- Pin on which a rover's wishbone swings, between two fixed steel plates.
- The plates' inner faces are 260 mm apart. Each is 5 mm thick with an 11 mm hole on the pin's axis.
- Two plain plastic bushes, bore 16 mm, run on it, centred 120.7 mm either side of its middle.
- Braking loads the bushes with 2.6 kN each, in opposite directions.
- The pin must not turn or shift in the plates, and must come out for service with the plates in place.
- Runs wet and without grease, down to -40 °C.
- Yearly need: 12.

The bushes run dry on a wet pin, so rust would wear them out. I use ground 304 bar, 16 mm, left bare.

It is sawn to 260 mm and tapped M10, 24 mm deep, at both ends. A screw through each plate clamps it. With both removed, the bar comes out sideways together with the wishbone.

Each end passes on 2.6 x 241 / 260 = 2.4 kN. A screw tension of 17 kN holds 2.5 kN by friction at 0.15. It also presses the narrow ring round the 11 mm hole, 106 mm², with 160 MPa, so the screws must be tightened to a set torque.

Bending is worst at the bushes, 9.3 mm from the plates and over the threaded holes: 22 N m on 341 mm³ gives 66 MPa, a third of the steel's yield.

The part in OpenSCAD (millimetres):

```openscad
// Pivot bar.

$fn = 96;

PITCH = 1.5;       // M10
TAP_DRILL = 8.5;   // M10
BULKHEAD_X = 130;
PIVOT_D = 16;
eps = 0.01;

// Blind threads down from z = 0, drilled three pitches deeper.
module tapped(d, depth) {
    translate([0, 0, -depth])
        cylinder(d = d, h = depth + eps);
    translate([0, 0, -depth - 3 * PITCH])
        cylinder(d = TAP_DRILL, h = depth + 3 * PITCH + eps);
}

difference() {
    cylinder(d = PIVOT_D, h = 2 * BULKHEAD_X, center = true);
    for (a = [0, 180])
        rotate([a, 0, 0])
            translate([0, 0, BULKHEAD_X])
                tapped(10, 24);
}
```
